Design the lower cage of a 34 g toy quadcopter. It keeps walls and tabletops off four rotors and is what the craft stands on. Dimensions are in mm from the centre axis and the floor.

The rotors are 37 across, on the diagonals at radius 29.4, with blades between heights 8 and 12. The cage hangs from an ABS ring whose lower face is at 21. On each diagonal the ring has a hole for a 1.4 x 5 screw at radius 52.5, with a head 2.7 across, and two pegs, 1.1 across and 1.3 long, at radius 52.9 and 4.4 to either side. The screws need 3 of thread in the ring. Allow ±0.4 of scatter across opposite fixings.

A height sensor looks down the axis. A charging plug, 11 wide and 8 high, enters on -x, where the ring arches up clear of it, as it does on all four sides. Its axis is at height 18.5, and its socket's mouth is 17.1 from the centre. A fingertip pushes with 8 N. Falls are from 0.85 m. Outside limit: 125 across. Volume: 200,000 a year.

Polypropylene suits a cage that is squeezed and dropped, because it bends far and springs back. I mould it as one open basket, parted along the bars: a hoop 110 mm across, a foot ring, and a lattice curved round the rotors. The foot ring leaves 82 mm open for air and the height beam, so a finger can still reach in from below, and also through the 15.4 mm openings at the four sides.

Bars are 0.85 mm wide at their lower ends and 0.8 mm deep. Under the four screws they grow to 1.5 mm, outward only, which keeps about 2 mm to the blades. I estimate 10 N before one of these deeper bars touches; that needs a test, as do the thinner bars.

Eyes of 1.5 mm, screw holes of 1.8 mm and head bores of 3.1 mm all give 0.4 mm of play, so two opposite fixings take up the ±0.4 mm. The head's seat is 2 mm thick, which leaves 3 mm of the screw for the ring. On each side the rail dips and the hoop arches up, and the opening of 15.4 mm, from 7.6 to 23.05, lets the plug in straight. Seated, the plug spans 14.5 to 22.5. A level hoop, with its underside at 19.4, would reach 3.1 mm below the plug's top, and only a plug up to some 35 mm long could go in low and be raised behind it. The arch rises 3.7 mm, which leaves 0.55 mm above the plug; below it, 2.5 mm remain to the blades. All four sides have the arch, so the cage fits any way round. The arch is 0.1 mm wider and deeper than the hoop, because a push also twists it; it needs a test along with the bars.

CAD program (build123d, mm):

```python
"""Guard, drawn with its four screws on X and Y. On the craft it is turned 45 degrees about Z, which brings them onto the diagonals."""

import functools
import math
from build123d import *

ARM_ANGLE = 45
DRAFT = 1
EQUATOR_Z = 21  # between the ABS ring and the guard
LOBE_SCREW_R = 52.5
PEG_AT = (52.9, 4.4)
HOOP_R, HOOP_WIDE, HOOP_HIGH, HOOP_ROUND = 55, 1.15, 1.6, 0.45
ARCH_ANGLE, ARCH_RISE, ARCH_THICKER = 28, 3.7, 0.1  # the hoop arches over the charging plug, whose top is at 22.5
FOOT_RING_R, FOOT_RING_WIDE, FOOT_RING_HIGH = 41.7, 1.1, 1.2
BOWL_CENTRE, BOWL_R, BOWL_THICK = (29.4, 21.9), 24.7, 0.8  # arc of the lattice's middle surface
STAY_DEEPER, STAY_Z, STAY_ARC = 0.7, (1, 2.5), 25  # the bars under each nub grow deeper outward: a finger needs an estimated 10 N to bring them to the blades
BAR_WIDE, BAR_DRAFT, CELL_ROUND = 0.85, 0.6, 0.45  # that wide at the foot ring, and drafted upward
KNOT_DIP, KNOT_RAIL, KNOT_LOW, KNOT_SIDE, KNOT_BOSS = (48.8, 0), (51.1, 20.3), (45.1, 10.4), (47.1, 34), (52.8, 42.9)
FOOT_KNOTS = (3, 17.8, 25.5, 43)
RAIL = [(49.1, 0, 6.9), (49.7, 10, 7.7), (51.4, 20.3, 10.7), (52.4, 25, 13.8), (52.9, 28.5, 16.8), (53.25, 33, 19.1), (53.8, 37, 20), (54.2, 40.5, 20.2)]
RAIL_WIDE, RAIL_HIGH, RAIL_STATIONS = 1.2, 1.45, 33
NUB_R, NUB_Z = 2.3, 13.2
NUB_SEAT_Z, NUB_BORE_D, NUB_CLEAR_D = 19, 3.1, 1.8  # for the screw's head, and its shank (ISO 273 coarse)
EYE_R, EYE_BORE_D = 1.45, 1.5  # for the ring's pegs
ON_FLOOR = (Align.CENTER, Align.CENTER, Align.MIN)


def slope(degrees):
    return math.tan(math.radians(degrees))


def polar(radius, degrees):
    return radius * math.cos(math.radians(degrees)), radius * math.sin(math.radians(degrees))


def bowl(z, outset=0):
    """(radius, height) on the lattice's middle surface, or outset beyond it."""
    return BOWL_CENTRE[0] + math.sqrt((BOWL_R + outset) ** 2 - (z - BOWL_CENTRE[1]) ** 2), z


def pin(at, diameter, root_z, tip_z, draft=0.5):
    """An upright round with that diameter at its root, drafted toward its tip."""
    root, tip = diameter / 2, diameter / 2 - abs(tip_z - root_z) * slope(draft)
    with BuildPart() as cone:
        with Locations((*at, min(root_z, tip_z))):
            if draft:
                Cone(*((root, tip) if tip_z > root_z else (tip, root)), abs(tip_z - root_z), align=ON_FLOOR)
            else:
                Cylinder(root, abs(tip_z - root_z), align=ON_FLOOR)
    return cone.part


def fourfold(shape, start=0):
    """A feature that lies along +X, turned by start and repeated every 90 degrees."""
    return [shape.rotate(Axis.Z, start + 90 * k) for k in range(4)]


def both_sides(shape):
    return [shape, shape.mirror(Plane.XZ)]


def knot(place, side=1):
    """A lattice knot in plan, on one side of the rail's dip, which is drawn on +X."""
    return polar(place[0], side * place[1])


def lattice_cell(corners, high):
    """A mesh between bars whose middles join the corners, widening upward."""
    with BuildPart() as cell:
        with BuildSketch() as plan:
            Polygon(*corners, align=None)
            offset(amount=-BAR_WIDE / 2, kind=Kind.INTERSECTION)
            fillet(plan.vertices(), CELL_ROUND)
        extrude(amount=high, dir=(0, 0, 1))
        draft(cell.faces().filter_by(Plane.XY, reverse=True), Plane.XY, -BAR_DRAFT)
    return cell.part


@functools.cache
def rail_stations():
    """(place, direction) along the wavy rail, its dip drawn on +X."""
    points = [(*polar(r, -a), z) for r, a, z in RAIL[:0:-1]] + [(*polar(r, a), z) for r, a, z in RAIL]
    path = Edge.make_spline([Vector(p) for p in points])
    return [(path @ (k / (RAIL_STATIONS - 1)), path % (k / (RAIL_STATIONS - 1))) for k in range(RAIL_STATIONS)]


def wavy_rail():
    with BuildPart() as rail:
        for place, way in rail_stations():
            with BuildSketch(Plane(place, x_dir=way.cross(Vector(0, 0, 1)), z_dir=way)):
                Ellipse(RAIL_WIDE / 2, RAIL_HIGH / 2)
        loft()
    return rail.part


def hoop_arch():
    """Carries the hoop over the charging plug, drawn on +X; its level ends enclose the ends of the hoop."""
    with BuildPart() as arch:
        for k in range(RAIL_STATIONS):
            angle = (ARCH_ANGLE + 2) * (2 * k / (RAIL_STATIONS - 1) - 1)
            rise = ARCH_RISE * (1 - min(abs(angle) / ARCH_ANGLE, 1) ** 4) ** 2
            place = (*polar(HOOP_R - HOOP_WIDE / 2, angle), EQUATOR_Z - HOOP_HIGH / 2 + rise)
            with BuildSketch(Plane(place, x_dir=(*polar(1, angle), 0), z_dir=(*polar(1, angle + 90), 0))):
                RectangleRounded(HOOP_WIDE + ARCH_THICKER, HOOP_HIGH + ARCH_THICKER, HOOP_ROUND + ARCH_THICKER / 2)
        loft()
    return arch.part


def lattice():
    """The bars between the foot ring and the wavy rails: one plan, cut from a shallow bowl."""
    a, b, c, d = [(FOOT_RING_R, angle) for angle in FOOT_KNOTS]
    beyond = lambda place: (place[0], 2 * ARM_ANGLE - place[1])
    meshes = [[knot(KNOT_DIP), knot(KNOT_LOW), knot(a), knot(a, -1), knot(KNOT_LOW, -1)],
              [knot(p) for p in (KNOT_BOSS, beyond(KNOT_BOSS), beyond(KNOT_SIDE), beyond(d), d, KNOT_SIDE)]]
    for side in (1, -1):
        meshes += [[knot(p, side) for p in mesh] for mesh in ((KNOT_LOW, b, a), (KNOT_RAIL, KNOT_SIDE, c, b, KNOT_LOW), (KNOT_SIDE, d, c))]
    half = [KNOT_DIP, KNOT_LOW, KNOT_RAIL, KNOT_SIDE, KNOT_BOSS]
    zigzag = [polar(r, angle + 90 * k) for k in range(4) for r, angle in half + [beyond(p) for p in half[:0:-1]]]
    low, high = -BOWL_THICK, RAIL[4][2]
    deep = BOWL_THICK / 2 + STAY_DEEPER
    with BuildPart() as stay:
        with BuildSketch(Plane.XZ):
            with BuildLine():
                Line(bowl(STAY_Z[0]), bowl(STAY_Z[1], deep))
                ThreePointArc(bowl(STAY_Z[1], deep), bowl(high * 0.7, deep), bowl(high, deep))
                Line(bowl(high, deep), bowl(high))
                ThreePointArc(bowl(high), bowl(high / 2), bowl(STAY_Z[0]))
            make_face()
        revolve(axis=Axis.Z, revolution_arc=STAY_ARC)
    with BuildPart() as bars:
        with BuildSketch(Plane.XZ):
            with BuildLine():
                ThreePointArc(*(bowl(z, BOWL_THICK / 2) for z in (low, high / 2, high)))
                ThreePointArc(*(bowl(z, -BOWL_THICK / 2) for z in (low, high / 2, high)))
                for z in (low, high):
                    Line(bowl(z, BOWL_THICK / 2), bowl(z, -BOWL_THICK / 2))
            make_face()
        revolve(axis=Axis.Z)
        add(fourfold(stay.part, ARM_ANGLE - STAY_ARC / 2))
        with BuildSketch() as plan:
            Polygon(*zigzag, align=None)
            offset(amount=BAR_WIDE / 2)
            fillet([v for v in plan.vertices() if math.hypot(v.X, v.Y) < KNOT_SIDE[0] + 1], CELL_ROUND * 2)
        extrude(amount=high, taper=BAR_DRAFT, mode=Mode.INTERSECT)
        add(pin((0, 0), 2 * FOOT_RING_R, low, high, 0), mode=Mode.SUBTRACT)
        add([cell for mesh in meshes for cell in fourfold(lattice_cell(mesh, high))], mode=Mode.SUBTRACT)
    return bars.part


def guard_seat():
    """Where the guard meets the ABS ring on +X: a pad with two eyes, and the nub that hides the screw."""
    with BuildPart() as seat:
        with BuildSketch(Plane.XY.offset(EQUATOR_Z - HOOP_HIGH + 0.2)):
            with Locations(PEG_AT, (PEG_AT[0], -PEG_AT[1])):
                Circle(EYE_R)
            with Locations((PEG_AT[0] + EYE_R / 2 - 0.3, 0)):
                Rectangle(EYE_R, 2 * PEG_AT[1])
        extrude(amount=HOOP_HIGH - 0.2, taper=DRAFT)
        add(pin((LOBE_SCREW_R, 0), 2 * NUB_R, EQUATOR_Z, NUB_Z, 0.6))
        fillet(seat.edges().group_by(Axis.Z)[0], 0.35)
    return seat.part


@functools.cache
def make_guard():
    """Open basket round the propellers: hoop with four arches, four wavy rails, lattice and foot ring."""
    with BuildPart() as guard:
        with BuildSketch(Plane.XZ):
            with Locations((HOOP_R - HOOP_WIDE / 2, EQUATOR_Z - HOOP_HIGH / 2)):
                RectangleRounded(HOOP_WIDE, HOOP_HIGH, HOOP_ROUND)
            with Locations((FOOT_RING_R, FOOT_RING_HIGH / 2)):
                RectangleRounded(FOOT_RING_WIDE, FOOT_RING_HIGH, 0.25)
        revolve(axis=Axis.Z)
        # The hoop is opened on each side, and an arch put in
        with Locations((0, 0, EQUATOR_Z)), PolarLocations(HOOP_R, 4, ARM_ANGLE):
            Box(20, 2 * polar(HOOP_R, ARCH_ANGLE)[1], 4 * HOOP_HIGH, mode=Mode.SUBTRACT)
        add(fourfold(hoop_arch(), ARM_ANGLE))
        add(fourfold(guard_seat()))
        add(fourfold(wavy_rail(), ARM_ANGLE))
        add(lattice().rotate(Axis.Z, ARM_ANGLE))
        add(fourfold(pin((LOBE_SCREW_R, 0), NUB_BORE_D, NUB_SEAT_Z, FOOT_RING_HIGH, -0.7)), mode=Mode.SUBTRACT)
        add(fourfold(pin((LOBE_SCREW_R, 0), NUB_CLEAR_D, NUB_SEAT_Z, EQUATOR_Z, 0)), mode=Mode.SUBTRACT)
        add([hole for eye in both_sides(pin(PEG_AT, EYE_BORE_D, NUB_SEAT_Z, EQUATOR_Z, 0)) for hole in fourfold(eye)], mode=Mode.SUBTRACT)
    return guard.part


result = make_guard()
```
